A coverslipper takes wet slide racks through an opening in a stainer's left side and needs 170 mm of clear width, starting at most 240 mm above the bench; this trim lines the sill and both sides of that opening. With x from the machine's rear, y inward from its left face and z from the bench, in mm, a 2 mm wall at y = 30 to 32 is cut at x = 337.8 and 533.2 and at z = 211.8, and the outer skin at y = 0 is cut at x = 336 and 535 and at z = 210, both with lower corners taken off at 45° by about 12 mm; the rear side ends at z = 317, while the front one leans forward above z = 270 and ends at 299. Each year 400 are needed, proof against xylene, alcohols and dyes.

The trim has to hide two cut edges some 30 mm apart and still leave 170 mm free. I fold it from 1 mm stainless 304, which stands the solvents and takes little of the width: 193 mm stays clear between the sides, and the sill is at z = 213.

The lower corners are 45° flats, so every bend is a straight one for the brake. The level part of the sill is 171 mm long, so the coverslipper's width is there almost from the sill up.

The strip reaches inward to y = 38, 6 mm past the wall, and lies 0.2 mm from the wall's cut. Outside, five lips 10 mm high cover 7 mm of the skin and take the silicone that holds the trim. Each lip stops 2 mm short of its corners, which keeps it clear of the neighbouring bends. The leaning end at the front has no lip; its inner corner is bevelled, and a 3.2 mm hole lies 17 mm from the end.

CAD program (CadQuery, mm):

```python
"""Sill trim."""

import cadquery as cq

COVER_T = 1
OPENING = [(540, 299), (532, 270), (532, 224), (521, 213), (350, 213), (339, 224), (339, 317)]


def beside(corners, by):
    """The corners of a line to the left of the given one, by one distance."""
    points = [complex(*c) for c in corners]
    ways = [(b - a) / abs(b - a) for a, b in zip(points, points[1:])]
    mitres = [by * (b - a) / (b / a).imag for a, b in zip(ways, ways[1:])]
    moved = [p + m for p, m in zip(points, [1j * ways[0] * by, *mitres, 1j * ways[-1] * by])]
    return [(p.real, p.imag) for p in moved]


def folded(corners, t):
    """The section of a sheet to the left of the corners; inside radii are t."""
    near, far = list(corners), beside(corners, t)
    sketch = cq.Sketch().polygon(near + far[::-1] + near[:1])
    for k in range(1, len(corners) - 1):
        a, b, c = (complex(*p) for p in corners[k - 1:k + 2])
        left = ((c - b) / (b - a)).imag > 0
        for point, r in ((near[k], t + t * left), (far[k], t + t * (not left))):
            sketch = sketch.reset().vertices(cq.NearestToPointSelector((*point, 0))).fillet(r)
    return sketch.reset()


piece = (
    cq.Workplane("XZ", origin=(0, 1.5, 0))
    .placeSketch(folded(OPENING, COVER_T))
    .extrude(-(38 - 1.5))
)

(x0, z0), (x1, z1) = OPENING[:2]
tip = cq.Plane(origin=(x0, 0, z0), xDir=(0, 1, 0), normal=(z0 - z1, 0, x1 - x0))
piece = piece.cut(
    cq.Workplane(tip).polyline([(23, 1), (39, 1), (39, -13)]).close().extrude(2, both=True)
)
piece = piece.cut(cq.Workplane(tip).center(10, -17).circle(1.6).extrude(2, both=True))

# A square flange along each outer corner line
flange = folded([(0, 10), (0, 0), (3 * COVER_T, 0)], COVER_T)
for a, b in zip(OPENING[1:], OPENING[2:]):
    start, end = cq.Vector(a[0], -COVER_T, a[1]), cq.Vector(b[0], -COVER_T, b[1])
    along = (end - start).normalized()
    section = cq.Plane(origin=start + along * 2, xDir=(0, 1, 0), normal=along)
    piece = piece.union(
        cq.Workplane(section).placeSketch(flange).extrude((end - start).Length - 4)
    )

result = piece
```
